A wet mop roller, 40 mm across its pile, needs a core that carries a 6 mm thick fabric cover and turns at 200 rpm. The core lies between two end supports whose faces are 164 mm apart; from one of them a fixed gearmotor, 21.8 mm in diameter, reaches 50 mm inward inside the core, which runs round it on a thin plastic bush with a 1.5 mm flange, and a plug with a 1.8 mm flange closes the other end. The motor's shaft turns the core through a second plug, bonded in the bore 3 mm beyond the motor. Drag on the floor is 10 N in use and 30 N when the motor stalls, always in dirty water, and 30,000 cores a year are required.

Cover and motor leave a ring between 28 mm outside and 21.8 mm inside. A tube of 28 mm with a 2 mm wall has a 24 mm bore, which leaves 1.1 mm round the motor for the bush.

Its section is constant, so it is sawn from extruded tube; a mould would need a long core for no gain. ABS doesn't rust, and cover, bush and plugs can be bonded to it.

Strength is no issue. At stall, 30 N in the middle gives 30 x 158 / 4 = 1,185 N mm, or 1.2 MPa in the wall, and a sag of less than 0.1 mm.

The length is 158 mm. With both flanges that makes 161.3 mm, so a little over 1 mm stays free at each support.

The part in build123d (millimetres):

```python
"""Roller tube."""

from build123d import *

ADD = Mode.ADD
CUT = Mode.SUBTRACT
DRAFT = 1
ROLLER_HALF = 79
ROLLER_TUBE_D = 28
ROLLER_TUBE_WALL = 2


def pull(sketch, z0, z1, angle=DRAFT, mode=ADD, on=Plane.XY):
    """Extrudes a sketch from level z0 to z1; its sides lean in by the draft angle."""
    prisms = []
    for face in sketch.faces():
        prism = Solid.extrude(Pos(0, 0, z0) * face, (0, 0, z1 - z0))
        if angle:
            sides = [side for side in prism.faces() if abs(side.normal_at().Z) < 0.5]
            prism = prism.draft(sides, Plane((0, 0, z0), z_dir=(0, 0, z1 - z0)), angle)
        prisms.append(on.location * prism)
    add(prisms, mode=mode)


def posts(spots, d, z0, z1, angle=DRAFT, mode=ADD, on=Plane.XY):
    """Round pads, d across at level z0."""
    with BuildSketch() as plan:
        with Locations(*spots):
            Circle(d / 2)
    pull(plan.sketch, z0, z1, angle, mode, on)


def holes(spots, d, z0, z1, angle=0, on=Plane.XY):
    posts(spots, d, z0, z1, angle, CUT, on)


O = [(0, 0)]
d = ROLLER_TUBE_D
wall = ROLLER_TUBE_WALL
z0 = -ROLLER_HALF
z1 = ROLLER_HALF

with BuildPart() as part:
    posts(O, d, z0, z1, 0)
    holes(O, d - 2 * wall, z0, z1)

result = part.part
```
